In a camping pot's coffee press, a rod slides up and down through the lid. The lid is too thin to guide it, so this part does. Heights are from the lid's underside.

- The lid is 0.5 mm titanium with a 7 mm hole, flat to a radius of 5 mm round it.
- The rod is 5 mm stainless and must slide freely when wet and hot. The filter below is its second guide.
- With the press down, the knob's 8 mm hub lands on this part at 1.0 mm, with up to 30 N.
- With the press up, a nut 8 mm across stops against its lower end, which may hang as far as 6 mm below the lid.
- It must never come loose from the lid.
- Steam and coffee touch it.
- 30,000 a year.

Stainless 304 suits the food and the steam, and it is ductile enough to rivet. The bush is cold headed hollow and pierced, with a thin tail that is rolled over once it sits in the lid.

Below the lid it is 8.5 mm across and 4 mm long, so the stop nut meets a full face. A 6.8 mm neck fills the lid's hole with 0.2 mm of play before riveting. The rolled head on top is 8.5 mm across and 0.5 mm high, which puts its face at the 1.0 mm where the knob lands.

The bore is 5.3 mm, which gives the rod 0.3 mm of play over a length of 5 mm. That alone would let the rod tilt, but the filter keeps its other end central. The lower edge is chamfered and the upper one rounded, both by 0.4 mm.

The model, in OpenSCAD:

```openscad
// Guide bush. The lid's underside lies at z = 0; the head is rolled over its top.

$fn = 96;

SHEET = 0.5;
ROD_D = 5;
CHAMFER = 0.4;
BUSH_BORE = ROD_D + 0.3;
BUSH_NECK_D = 6.8;
BUSH_D = 8.5;
BUSH_L = 4;
BUSH_HEAD_D = 8.5;
BUSH_HEAD_H = 0.5;

module bush() {
    top = SHEET + BUSH_HEAD_H;

    rotate_extrude()
        polygon(concat(
            [
                [BUSH_BORE / 2, -BUSH_L],
                [BUSH_D / 2 - CHAMFER, -BUSH_L],
                [BUSH_D / 2, -BUSH_L + CHAMFER],
                [BUSH_D / 2, 0],
                [BUSH_NECK_D / 2, 0],
                [BUSH_NECK_D / 2, SHEET],
                [BUSH_HEAD_D / 2, SHEET]
            ],
            // rounded rim of the head
            [for (a = [0 : 5 : 90])
                [BUSH_HEAD_D / 2 - CHAMFER + CHAMFER * cos(a),
                 top - CHAMFER + CHAMFER * sin(a)]],
            [[BUSH_BORE / 2, top]]
        ));
}

bush();
```
